Job: the upright pivot pin under a swinging cross-beam that balances the rover's side frames. One a year.

All heights count down from the beam's flat underside. Two 6004 ball bearings (20 × 42 × 12 mm) sit in a fixed post, the upper from 15 to 27 mm down, the lower from 42 to 54. The post's top is level with the upper bearing, and 54 mm across. A plate closes the post 65 mm down. The beam is 90 mm wide and is held by four M6 screws from above, 34 mm apart along it and 44 across.

The beam swings 7.5° each way. Two tie rods, 229 mm long and 485 mm out on either side, push it sideways with up to 900 N in all, 9 mm below its underside. At full swing one rod slopes by 10 mm and the other by 40 mm the opposite way, so they also tip the beam. It may also be lifted by hand, and must not come out of the post.

The sideways push acts 12 mm above the middle of the upper bearing, so the pin bends there with 900 × 0.012 = 11 N m. At full swing the sloping rods add 450 × (10 + 40) / 229 × 0.485 = 48 N m at right angles to that, which makes 49 N m in all. On a 20 mm journal that is 62 MPa, easy for C45 steel. Steel also gives the bearings a hard seat and the beam's screws strong threads.

The pin is turned from bar in one piece. At the top is a flange 76 mm across and 12 thick, with four tapped M6 holes. It is wide enough to surround the screw pattern, and it ends 3 mm above the post, so nothing rubs.

Below it a 26 mm shoulder bears on the upper bearing's inner ring only, which is 27 mm across. The journal runs through both bearings with 0.01 mm of interference on its diameter.

An M8 thread in the lower end takes a screw and a large washer, which hold the pin in against lifting. Together they reach 64 mm down, 1 mm short of the plate. The steel is left bare, so a film of grease has to keep rust away.

The model, in OpenSCAD:

```openscad
// Bar stub. Z points up along the pin's axis, and the beam's underside lies at z = 200.

$fn = 192;
eps = 0.01;

PITCH = 1.25;  // M8
CORE = 6.8;
BEARING_FIT = 0.005;
LEAD_IN = 0.5;
BAR_Z = 200;
BAR_SCREWS = [34, 44];
BAR_BEARING = [20, 42, 12];  // 6004
BAR_SEATS = [146, 173];

BAR_JOURNAL = BAR_BEARING[0] / 2 + BEARING_FIT;
BAR_STUB = [
    [0, BAR_SEATS[0]],
    [BAR_JOURNAL, BAR_SEATS[0], LEAD_IN],
    [BAR_JOURNAL, BAR_SEATS[1] + BAR_BEARING[2]],
    [13, BAR_SEATS[1] + BAR_BEARING[2]],
    [13, BAR_Z - 12],
    [38, BAR_Z - 12, 1],
    [38, BAR_Z, LEAD_IN],
    [0, BAR_Z]
];

function xy(p) = [p[0], p[1]];

function toward(from, to, distance) = from + (to - from) / norm(to - from) * distance;

// A closed line of [r, z] points; a third number chamfers that corner.
function corners(points) = let (n = len(points)) [
    for (i = [0 : n - 1])
        let (here = points[i], spot = xy(here))
        each len(here) > 2
            ? [for (j = [i + n - 1, i + 1]) toward(spot, xy(points[j % n]), here[2])]
            : [spot]
];

// A blind tapped hole, from the origin down: thread, run-out and drill point.
module tapped(d, depth) {
    bottom = depth + 3 * PITCH;
    rotate_extrude()
        polygon([
            [0, eps], [d / 2, eps], [d / 2, -depth], [CORE / 2, -depth],
            [CORE / 2, -bottom], [0, -bottom - 0.3 * CORE]
        ]);
}

module grid_of(pitch, z = 0) {
    for (u = [-1, 1], v = [-1, 1])
        translate([u * pitch[0] / 2, v * pitch[1] / 2, z])
            children();
}

difference() {
    rotate_extrude()
        polygon(corners(BAR_STUB));
    grid_of(BAR_SCREWS, BAR_Z - 12 - eps)
        cylinder(d = 6, h = 12 + 2 * eps);
    translate([0, 0, BAR_SEATS[0]])
        rotate([180, 0, 0])
            tapped(8, 17);
}
```
